This shaft carries a 400 W servo motor's rotor and is also its output. Distances are behind the mounting face. The customer's end is 14 h6, from -30 to -6 mm, with a 5 mm keyway 20 mm long and 3 mm deep, and an M4 thread. A lip seal runs on 15 mm diameter at -2 to 3. Bearings sit at 6.5 to 17.5 (15 mm bore) and 130.7 to 138.7 (12 mm bore). The rotor core, bore 16 mm, lies at 24 to 78, and a 14 mm brake hub with a 4 x 4 x 10 key at 88.5 to 99.5. An encoder hub, bore 9 mm and 4.4 mm deep, clamps the rear bearing with an M4 screw. Loads are 196 N sideways at -15, 68 N along, 3.82 N m and 5000 rpm. 50,000 a year.

Fitting order shapes the shaft. Apart from the grinding reliefs, it only steps down from a 19 mm collar toward each end, so the core, brake hub, rear bearing and encoder hub go on from the rear and the front bearing from the tip. The collar is the shoulder for both core and front bearing.

Strength is easy. The side load puts 43 N on the rear bearing, so bending at the 14.6 mm relief beside the collar is 43 x 119 = 5.1 N m, or 17 MPa. C45 is ample, and its seal track can be hardened.

It is turned, the keyways are milled, and the seats are ground. Reliefs 1.5 mm wide let the wheel run out at the shoulders. The core's seat is knurled to 16.06 mm for a press fit. The rear journal stops 0.3 mm short of the bearing's face, so the encoder hub clamps the ring and not the shaft. Both ends have M4 threads with 60° centres.

The model, in FreeCAD:

```python
"""Shaft."""

import math
import FreeCAD as App
import Part
from FreeCAD import Vector

FRAME = 60
PLAY, GRIP = 0.03, 0.03  # off a spigot that slips in; on a seat that is pressed
LEAD_IN = 1
EDGE = 0.4
PITCH = {2: 0.4, 2.5: 0.45, 3: 0.5, 4: 0.7}
FLANGE_T = 8
WASHER_AT = 4.5
FRONT_BEARING = (15, 35, 11, 21.4)  # 6202, floats
REAR_BEARING = (12, 28, 8, 17.1)  # 6001, locates the rotor
JOURNAL_GRIP = 0.005  # the middle of k5, under both inner rings; the bearings have C3 clearance
WAVE_HIGH = 2
FRONT_BEARING_AT = WASHER_AT + WAVE_HIGH
HOUSING_L = 121
SHIELD_AT = FLANGE_T + HOUSING_L
SHEET_T = 0.5
SHEETS = 100
STACK_L, STACK_AT = SHEET_T * SHEETS, 26
STACK_END_AT = STACK_AT + STACK_L
ROTOR_BORE = 16
BALANCE_T = 2
SHIELD_DECK = 9.5
DECK_AT, BEARING_NIP = SHIELD_AT + SHIELD_DECK, 0.2  # the bearing stands proud of the deck, so that the retainer clamps it
REAR_BEARING_END_AT = DECK_AT + BEARING_NIP
REAR_BEARING_AT = REAR_BEARING_END_AT - REAR_BEARING[2]
HUB_BORE = 14
HUB_L = 11
HUB_AT = 88.5
KEY_W = 4
KEY_L = 10
KEY_DEEP = 2.5
SHAFT_D, SHAFT_OUT, SHAFT_USABLE = 14, 30, 24
KEYWAY_W = 5
KEYWAY_L = 20
KEYWAY_DEEP = 3
END_THREAD, END_SINK_D, CENTRE_ANGLE = 15, 4.8, 60
COLLAR_D, KNURL_D, NECK_D, WAIST_D, STUB_D = 19, ROTOR_BORE + 2 * GRIP, 15.6, 13.8, 9
COLLAR_AT, CORE_SEAT_AT = FRONT_BEARING_AT + FRONT_BEARING[2], STACK_AT - BALANCE_T
NECK_AT, JOURNAL_END_AT, STUB_END_AT = STACK_END_AT + 4, REAR_BEARING_END_AT - 0.3, REAR_BEARING_END_AT + 4
RELIEF_W, RELIEF_DEEP = 1.5, 0.2  # beside the ground shoulders
STUB_THREAD, STUB_SINK_D = 9, 5.4


def tan(degrees):
    return math.tan(math.radians(degrees))


def half_section(corners):
    """Corners (radius, z) of a piece that is round about z."""
    points = [Vector(radius, 0, z) for radius, z in corners]
    return Part.Face(Part.makePolygon(points + points[:1]))


def tube(outer, inner, length):
    return Part.makeCylinder(outer / 2, length).cut(Part.makeCylinder(inner / 2, length))


def slot(x, z, length, width):
    """A round-ended slot along z, centred on z, that runs from x outwards."""
    r = width / 2
    low, high = z - length / 2 + r, z + length / 2 - r
    a, b, c, d = Vector(x, -r, low), Vector(x, -r, high), Vector(x, r, high), Vector(x, r, low)
    wire = Part.Wire([
        Part.LineSegment(a, b).toShape(),
        Part.Arc(b, Vector(x, 0, high + r), c).toShape(),
        Part.LineSegment(c, d).toShape(),
        Part.Arc(d, Vector(x, 0, low - r), a).toShape(),
    ])
    return Part.Face(wire).extrude(Vector(width, 0, 0))


def drill_depth(size, thread):
    return thread + 3 * PITCH[size]


def tapped_hole(size, thread):
    """A blind tapped hole that runs from the origin along +z."""
    core, deep = (size - PITCH[size]) / 2, drill_depth(size, thread)
    section = half_section([(0, 0), (size / 2, 0), (size / 2, thread), (core, thread), (core, deep), (0, deep + core / tan(70))])
    return section.revolve(Vector(0, 0, 0), Vector(0, 0, 1), 360)


SEAL_TRACK_AT = SHAFT_USABLE - SHAFT_OUT
HUB_END_AT = HUB_AT + HUB_L
SHAFT_SEATS = [(SHAFT_D, -SHAFT_OUT, SEAL_TRACK_AT), (FRONT_BEARING[0] + JOURNAL_GRIP, SEAL_TRACK_AT, COLLAR_AT), (HUB_BORE - PLAY, HUB_AT, HUB_END_AT),
               (REAR_BEARING[0] + JOURNAL_GRIP, REAR_BEARING_AT, JOURNAL_END_AT), (STUB_D - PLAY, JOURNAL_END_AT, STUB_END_AT)]
SHAFT_RELIEFS = [(FRONT_BEARING[0] - 2 * RELIEF_DEEP, COLLAR_AT - RELIEF_W), (ROTOR_BORE - 2 * RELIEF_DEEP, CORE_SEAT_AT), (HUB_BORE - 2 * RELIEF_DEEP, HUB_AT),
                 (REAR_BEARING[0] - 2 * RELIEF_DEEP, REAR_BEARING_AT), (STUB_D - 2 * RELIEF_DEEP, JOURNAL_END_AT)]


def shaft_contours(stock=0):
    """The front and the rear contour, each from its end to the collar, with stock on the ground seats."""
    end, track, hub, journal, stub = (d / 2 + stock for d, *_ in SHAFT_SEATS)
    collar, core = COLLAR_D / 2, KNURL_D / 2
    front = [(end - EDGE - stock, -SHAFT_OUT), (end, EDGE + stock - SHAFT_OUT), (end, SEAL_TRACK_AT), (track, SEAL_TRACK_AT + LEAD_IN), (track, COLLAR_AT), (collar - EDGE, COLLAR_AT), (collar, COLLAR_AT + EDGE)]
    rear = [(stub - EDGE - stock, STUB_END_AT), (stub, STUB_END_AT - EDGE - stock), (stub, JOURNAL_END_AT), (journal - EDGE - stock, JOURNAL_END_AT), (journal, JOURNAL_END_AT - EDGE - stock),
            (journal, REAR_BEARING_AT), (WAIST_D / 2, REAR_BEARING_AT), (WAIST_D / 2, HUB_END_AT + LEAD_IN), (hub, HUB_END_AT), (hub, HUB_AT), (NECK_D / 2, HUB_AT),
            (NECK_D / 2, NECK_AT + LEAD_IN), (core, NECK_AT), (core, CORE_SEAT_AT), (collar, CORE_SEAT_AT)]
    return front, rear


def centre_hole(diameter):
    return Part.makeCone(diameter / 2, 0, diameter / 2 / tan(CENTRE_ANGLE / 2))


front, rear = shaft_contours()
shaft = half_section([(0, -SHAFT_OUT), *front, *rear[::-1], (0, STUB_END_AT)]).revolve(Vector(0, 0, 0), Vector(0, 0, 1), 360)
for diameter, start in SHAFT_RELIEFS:
    shaft = shaft.cut(tube(FRAME, diameter, RELIEF_W).translated(Vector(0, 0, start)))
shaft = shaft.cut(slot(SHAFT_D / 2 - KEYWAY_DEEP, -SHAFT_OUT, 2 * KEYWAY_L, KEYWAY_W))  # open at the tip; the key is a loose accessory
shaft = shaft.cut(slot(HUB_BORE / 2 - KEY_DEEP, HUB_AT + HUB_L / 2, KEY_L, KEY_W))
front_end = App.Placement(Vector(0, 0, -SHAFT_OUT), App.Rotation())
rear_end = App.Placement(Vector(0, 0, STUB_END_AT), App.Rotation(Vector(1, 0, 0), 180))
for place, thread, sink in [(front_end, END_THREAD, END_SINK_D), (rear_end, STUB_THREAD, STUB_SINK_D)]:
    for hole in (tapped_hole(4, thread), centre_hole(sink)):
        shaft = shaft.cut(hole.transformed(place.toMatrix()))

result = shaft.removeSplitter()
Part.show(result)
```
